Please design the left leg of a 74 kg spraying quadcopter. It links two sockets under the frame and carries two clamped feet.

Measure in mm from the ground below the craft's centre: x left, y aft, z up. Each socket is a cast leg mount, held up to the frame by four M4 screws. Both sockets have a 24 bore, 61 deep, and an M4 cross bolt 19 from the floor. The front floor is at (160, −272, 550), and its axis runs down along (0.14, −0.05, −0.99). The rear floor is at (144, 284, 445), running down along (0.14, 0.32, −0.94). A crossbar clamp with an M4 bolt grips the leg at (178, 363, 216). All three bolts lie square to the leg and to x.

The feet sit at y −372 and 313, near x 239 and 219, and are 3 thick under the leg. A hard landing puts 723 N on one foot. Broken legs are replaced in the field. Make 2,000 a year.

One continuous tube makes a leg with no welds and only three bolt holes, so a field repair is a swap. The sockets' axes stand 22° apart, so the leg can't slide out of both at once: both leg mounts are unscrewed from the frame with it, then drawn off its ends. The 24 mm sockets take 15/16 inch tube, 23.8 mm outside. I use 6061 with a 1.6 mm wall, bent annealed over a mandrel, then quenched, set true, aged to T6, drilled and anodised.

From the front socket the tube runs down and forward to a knee near y −492, then back under itself to the front foot. It rises to 93 mm between the feet, drops to the rear foot and climbs to the rear socket. At the feet its axis lies 14.9 mm up: half the tube plus the 3 mm foot.

All eight bends have a 48 mm radius, twice the diameter, so one bending tool makes them all. They stretch the outer wall by 11.9 / 48 = 25%. Tube that is already in T6 breaks at about 12%, so it must be bent before it is hardened.

The front knee and the front socket's mouth are the hard spots. There 723 N acts about 120 mm away, which is 87 N m. The section modulus is 581 mm³, so the stress is about 149 MPa.

The part in CadQuery (millimetres):

```python
"""Left leg."""

from math import tan
import cadquery as cq

HINGE_Y = 276
MID_Z = 538
STEP = 53
PITCH = 8
CROSS_H = 60
LEG_D = 23.812
LEG_WALL = 1.6
LEG_BEND = 48
FOOT_WALL = 3
LEG_X_FRONT, LEG_X_REAR, LEG_SPLAY, LEG_LEAN, LEG_DROP = 159, 142, 8, 11, 98
SKID_Z = LEG_D / 2 + FOOT_WALL
LEG_CORNERS = [(226, -497, 147), (240, -450, SKID_Z), (239, -326, SKID_Z), (222, -192, 93), (211, 130, 93), (223, 270, SKID_Z)]
SOCKET_D = 31
SOCKET_FLOOR = 11
SOCKET_BOLT = 30
TEE_DROP = 256
TEE_BOSS = 16.5


def spot(place, x=0.0, y=0.0, z=0.0):
    return cq.Vector((place * cq.Location((x, y, z))).toTuple()[0])


def way(place, x=0.0, y=0.0, z=0.0):
    return (spot(place, x, y, z) - spot(place)).normalized()


NOSE = cq.Location((0, -HINGE_Y, MID_Z + STEP), (1, 0, 0), PITCH)
TAIL = cq.Location((0, HINGE_Y, MID_Z - STEP), (1, 0, 0), PITCH) * cq.Location((0, 0, 0), (0, 0, 1), 180)


def leg_tilt(side):
    """From a leg mount's flange to its socket, which opens downward."""
    return cq.Location((0, 0, 0), (1, 0, 0), -LEG_LEAN) * cq.Location((0, 0, 0), (0, 1, 0), -side * LEG_SPLAY)


LEG_HANDS = (1, -1)  # front left, rear left
FLANGES = [end * cq.Location((s * x, 0, -CROSS_H / 2)) for end, x, s in zip((NOSE, TAIL), (LEG_X_FRONT, LEG_X_REAR), LEG_HANDS)]
SOCKETS = [flange * leg_tilt(s) for flange, s in zip(FLANGES, LEG_HANDS)]
TEE = cq.Location(cq.Plane(spot(SOCKETS[1], z=-TEE_DROP), cq.Vector(-1, 0, 0), cq.Vector(-1, 0, 0).cross(way(SOCKETS[1], z=1))))
LEG_PATH = [spot(SOCKETS[0], z=-SOCKET_FLOOR), spot(SOCKETS[0], z=-LEG_DROP), *[cq.Vector(*c) for c in LEG_CORNERS],
            spot(SOCKETS[1], z=(SKID_Z - spot(SOCKETS[1]).z) / way(SOCKETS[1], z=1).z), spot(SOCKETS[1], z=-SOCKET_FLOOR)]
SOCKET_BOLT_SEAT = cq.Location(cq.Plane((0, -SOCKET_D / 2 - 2, -SOCKET_BOLT), (1, 0, 0), (0, -1, 0)))
TEE_SEAT = cq.Location((0, 0, TEE_BOSS))

LEG_HOLES = [SOCKETS[0] * SOCKET_BOLT_SEAT, SOCKETS[1] * SOCKET_BOLT_SEAT, TEE * TEE_SEAT]


def leg_path():
    """The tube's centre line, with a bend at each corner."""
    edges = []
    last = LEG_PATH[0]
    for before, corner, after in zip(LEG_PATH, LEG_PATH[1:], LEG_PATH[2:]):
        coming, going = (corner - before).normalized(), (after - corner).normalized()
        reach = LEG_BEND * tan(coming.getAngle(going) / 2)
        bend = corner - coming * reach
        edges.append(cq.Edge.makeLine(last, bend))
        last = corner + going * reach
        edges.append(cq.Edge.makeTangentArc(bend, coming, last))
    edges.append(cq.Edge.makeLine(last, LEG_PATH[-1]))
    return cq.Wire.assembleEdges(edges)


def make_left_leg():
    leg = (
        cq.Workplane(cq.Plane(LEG_PATH[0], way(SOCKETS[0], x=1), way(SOCKETS[0], z=-1)))
        .circle(LEG_D / 2)
        .circle(LEG_D / 2 - LEG_WALL)
        .sweep(leg_path(), transition="transformed")
    )
    for place in LEG_HOLES:
        leg = leg.cut(cq.Workplane(cq.Plane(place)).workplane(offset=-4).circle(4.2 / 2).extrude(-(LEG_D + 5)))
    return leg


result = make_left_leg()
```
